A fuse tube folds at its lower end when the fuse blows. This part joins the tube to the trunnion it folds on. Datum: the trunnion's axis; X forward, Z up, middle plane Y = 0.

- Tube: 25.4 mm, upright at X 52, lower end at Z −3; 4 mm side holes at Z 18.5 for 3 mm pins.
- Fold pin: 6 mm, at X 21.5, Z 18.5, tight in this part. It turns in a trunnion lug 17.4 mm wide.
- Unfolded, this part stops against trunnion faces at X 10. Two catches hold it from the front at X 14.5, Z −1, about 11 mm each side, with 110 N in all.
- A spring leg pushes on a face at X 35. Folded by 28°, this part stops against the trunnion with that face's top edge, at Z 28.
- Trunnion slot: 24 mm wide. The stop faces lie on both sides of it, from 12 to 14.5 mm off the middle plane.
- Fully open, the part's front lands in a 12 mm wide notch, near X 71, from Z 18 up to about 40.
- Recoil: 1 kN along the tube.
- Outdoors; 100,000 a year.

Working faces at odd places round a socket call for a casting. Bronze does not rust, and only the faces that fit or stop are machined.

The sleeve is 32 mm across and 22.5 mm long, bored 25.6 mm for glue. The recoil shears the bond with 1,000 / (π × 25.4 × 22.5) = 0.56 MPa, backed by two 3 mm pins.

A heavy arm reaches back to the fold pin. It is 28 mm wide, to span the 24 mm slot and stop on 2 mm of metal each side. It is milled out 19 mm wide, so the lug has 0.8 mm of play each side. Each prong is 4.5 mm thick; the pin presses on it with 1,000 / (2 × 4.5 × 6) = 19 MPa. The milled slot ends at X 35, where the spring leg bears.

Below the pin hangs a tooth, milled at X 10 and X 14.5, so stop and catches close on 4.5 mm of metal.

In front, a rib up to 10 mm wide rises to Z 42 and lands in the notch, folded or not.

The model, in CadQuery:

```python
"""Lower ferrule."""

import math

import cadquery as cq

CAST_DRAFT = 1
STOCK = 1.5
TUBE_X = 52
TUBE_D = 25.4
GLUE_GAP = 0.1
SOCKET_D = TUBE_D + 2 * GLUE_GAP
FERRULE_D = 32
DOWEL_D = 3
DOWEL_IN = 11
BOSS_Y = 17
TOGGLE_X = 21.5
TOGGLE_Z = 18.5
TOGGLE_PIN = 6
SLEEVE_Z, TAB_RISE, ARM_Y, FORK_Y, FORK_X, FORK_Z = (5.5, 28), 14, 14, 9.5, 35, 10
STOP_X = 10
TOOTH_X = 14.5
TOOTH_Z = -1
TOOTH_ROOT = 5
UP = (False, True, False)


def outline(corners):
    """A closed side view through corners (x, z, radius)."""
    points = [cq.Vector(x, z) for x, z, _ in corners]
    path = cq.Workplane("XZ")
    for i, (x, z, radius) in enumerate(corners):
        corner = points[i]
        back = (points[i - 1] - corner).normalized()
        ahead = (points[(i + 1) % len(points)] - corner).normalized()
        half_angle = back.getAngle(ahead) / 2
        start = corner + back * (radius / math.tan(half_angle))
        path = path.lineTo(start.x, start.y) if i else path.moveTo(start.x, start.y)
        if radius:
            middle = corner + (back + ahead).normalized() * (radius / math.sin(half_angle) - radius)
            end = corner + ahead * (radius / math.tan(half_angle))
            path = path.threePointArc((middle.x, middle.y), (end.x, end.y))
    return path.close()


def drafted(side, half, edge=0):
    """A side view, drawn both ways from the parting plane y = 0, with an edge radius."""
    slab = side.extrude(half, taper=CAST_DRAFT)
    if edge:
        slab = slab.faces("<Y").edges().fillet(edge)
    return slab.mirror("XZ", union=True)


def cast_lower_ferrule():
    (z0, z1), back, knuckle, front = SLEEVE_Z, STOP_X - STOCK, TOGGLE_X - 8, TUBE_X + FERRULE_D / 2
    side = outline([
        (back, TOOTH_Z, 1), (TOOTH_X + STOCK, TOOTH_Z, 1), (TOOTH_X + STOCK, TOOTH_ROOT + 1, 2),
        (TOGGLE_X, FORK_Z + 1, 3), (FORK_X - 4, FORK_Z + 1, 3), (FORK_X + 2, z0, 3),
        (front + 5, z0, 0), (front + 5, z1, 0),
        (knuckle, z1, 9), (knuckle, FORK_Z + 3, 3), (back, FORK_Z - 1.5, 2),
    ])
    tab = outline([
        (front - 3, z0 + 1, 2), (front + 1.5, z0 + 1, 2), (front + 4.5, z1, 20),
        (front + 4.5, z1 + TAB_RISE, 2), (front - 2, z1 + TAB_RISE, 2),
    ])
    return (
        cq.Workplane("XY", origin=(0, 0, -10))
        .box(TUBE_X, 2 * ARM_Y, 50, centered=UP)
        .union(cq.Workplane("XY", origin=(TUBE_X, 0, 0)).circle(FERRULE_D / 2).extrude(40))
        .intersect(drafted(side, FERRULE_D))
        .union(drafted(tab, 5, 1.5))
    )


stop = cq.Workplane("XY", origin=(0, 0, -10)).box(STOP_X, 2 * FERRULE_D, 60, centered=UP)
tooth_gap = cq.Workplane("XY", origin=(TOOTH_X, 0, -10)).box(5, 2 * FERRULE_D, TOOTH_ROOT + 10, centered=UP)
fork = (
    cq.Workplane("XY", origin=(0, 0, FORK_Z))
    .box(FORK_X, 2 * FORK_Y, 40 - FORK_Z, centered=UP)
    .edges("|Z and >X")
    .fillet(4.76)
)
socket = cq.Workplane("XY", origin=(TUBE_X, 0, -10)).circle(SOCKET_D / 2).extrude(60)
toggle_pin = (
    cq.Workplane("XZ", origin=(TOGGLE_X, 0, TOGGLE_Z))
    .circle(TOGGLE_PIN / 2)
    .extrude(FERRULE_D, both=True)
)
# Two cross pins, one from each side, hold the ferrule to the tube, and leave the tube's bore clear.
dowels = (
    cq.Workplane("XZ", origin=(TUBE_X, -DOWEL_IN, TOGGLE_Z))
    .circle(DOWEL_D / 2)
    .extrude(BOSS_Y)
    .mirror("XZ", union=True)
)

result = (
    cast_lower_ferrule()
    .cut(stop)
    .cut(tooth_gap)
    .cut(fork)
    .cut(socket)
    .cut(toggle_pin)
    .cut(dowels)
)
```
